- Closes the filler of a 16-litre pesticide tank on a spraying drone; opened at every refill by a wet, gloved hand.
- Datum: the neck's top face. The neck has a 90 × 3 mm male thread from 2 to 17 mm below it, a 66 mm bore and an 86 mm rim.
- A basket strainer hangs in the neck. Its flange, 71 mm across, lies on the rim inside the rubber ring and stands 1.2 mm above the datum.
- The tank's skin lies 25 mm below the datum. Keep within 80 mm of the neck's axis.
- A flat rubber ring, 72 × 86.8 × 2 mm, seals on the rim at 1.7 mm and must stay in the cap when it is off.
- An 8 mm umbrella vent valve sits at the centre. Through its own 4 mm bore it lets air in as the pump draws up to 5 L/min. It grips a 2.5 mm wall and needs room for its barb above the ring's plane.
- Pressure in the tank: 0.02 bar.
- Sun, pesticide and washing.
- 300 a year.

Polypropylene stands the chemicals, but plain grades turn brittle in the sun, so the cap takes a black, UV-stabilised one. A moulding gives the grip for nothing. An unscrewing core isn't worth its cost at 300 a year, so the mould has a plain core and the thread is turned afterwards: 17 mm long, which covers all 15 mm of the neck's.

The cap is 122 mm across, for leverage with gloves. Its skirt has 14 scallops, and a 9 mm bar crosses the top. Skirt and threaded tube are separate walls with a gap between them, because one solid wall from thread to grip would be over 10 mm thick and would sink as it cools.

The bore is 86.7 mm at the top, only 0.1 mm under the brief's rubber ring. Moulding and cutting vary by more than that, so in a plain bore the ring could drop out when the cap comes off. A groove 88.5 mm across and 2.2 mm high is therefore turned in the bore right under the top, in the same setting as the thread. The ring's designer is asked to cut the ring 73 × 88 × 2 mm, so that the lip below the groove holds it by 0.65 mm all round. The brief's 86.8 mm ring could still drop out, so the cap mustn't go out with that one. Its hole grows too, because the ring has 0.25 mm of play in the groove, half of the 0.5 mm that a 72 mm hole leaves round the strainer's flange. At the centre the 2.5 mm top steps up by 2 mm. That keeps the valve's grip at 2.5 mm and gives its barb room underneath. The cap has no other air hole, so a valve with a solid stem won't do.

The model, in CadQuery:

```python
"""Filler cap."""

from math import cos, radians, sin, tan
import cadquery as cq

CENTRE = [(0, 0)]


def polar(r, angle):
    return r * cos(radians(angle)), r * sin(radians(angle))


def lean(height, angle):
    return height * tan(radians(angle))


NECK_D = 90
NECK_PITCH = 3
FILLER_D = 122
FILLER_H = 23
FILLER_WALL = 2.5
FILLER_SCALLOPS = 14
FILLER_THREAD_L = 20
VENT_D = 8
FILLER_BORE = NECK_D - 1.1 * NECK_PITCH
FILLER_GROOVE_D = 88.5  # for a rubber ring 88 across; the lip below keeps it in the cap
FILLER_GROOVE_H = 2.2


def posts(spots, d, z0, z1, draft=0.0):
    """Upright pins or holes, d across at z0, that narrow toward z1 by the draft."""
    height = abs(z1 - z0)
    base, along = cq.Vector(0, 0, z0), cq.Vector(0, 0, z1 - z0)
    if draft:
        post = cq.Solid.makeCone(d / 2, d / 2 - lean(height, draft), height, base, along)
    else:
        post = cq.Solid.makeCylinder(d / 2, height, base, along)
    return cq.Workplane("XY").pushPoints(spots).eachpoint(lambda loc: post.moved(loc))


def filler_cap_moulding():
    """z from the face that presses the gasket."""
    hem = FILLER_WALL - FILLER_H
    r = FILLER_D / 2
    bar = cq.Sketch().rect(FILLER_D - 22, 9).vertices().fillet(2).reset()
    grip = cq.Workplane("XY", origin=(0, 0, 1)).placeSketch(bar).extrude(FILLER_WALL + 0.5, taper=10)
    scallops = [polar(r + 13.6, k * 360 / FILLER_SCALLOPS) for k in range(FILLER_SCALLOPS)]
    return (
        cq.Workplane("XZ")
        .polyline([(0, 0), (r - 5, 0), (r - 4.2, hem), (r, hem), (r - 1, 0), (r - 4, FILLER_WALL + 0.8), (r - 8, FILLER_WALL + 0.8),
                   (r - 9, FILLER_WALL), (0, FILLER_WALL)])
        .close()
        .revolve(360, (0, 0, 0), (0, 1, 0))
        .cut(posts(scallops, 32, hem, FILLER_WALL + 2, -3))
        .union(posts(CENTRE, NECK_D + 6.5, 1, -FILLER_THREAD_L, 0.6))
        .cut(posts(CENTRE, FILLER_BORE, 0, -FILLER_THREAD_L, -0.6))
        .union(grip)
        .union(posts(CENTRE, 32, 1, FILLER_WALL + 2, 10))
        .cut(posts(CENTRE, 26, 0, 2, 10))
        .cut(posts(CENTRE, VENT_D, 0, FILLER_WALL + 2))
    )


moulding = filler_cap_moulding()

result = (
    moulding
    .cut(posts(CENTRE, NECK_D, -FILLER_THREAD_L - 0.5, -NECK_PITCH))
    .cut(posts(CENTRE, FILLER_GROOVE_D, 0, -FILLER_GROOVE_H))  # turned, like the thread
)
```
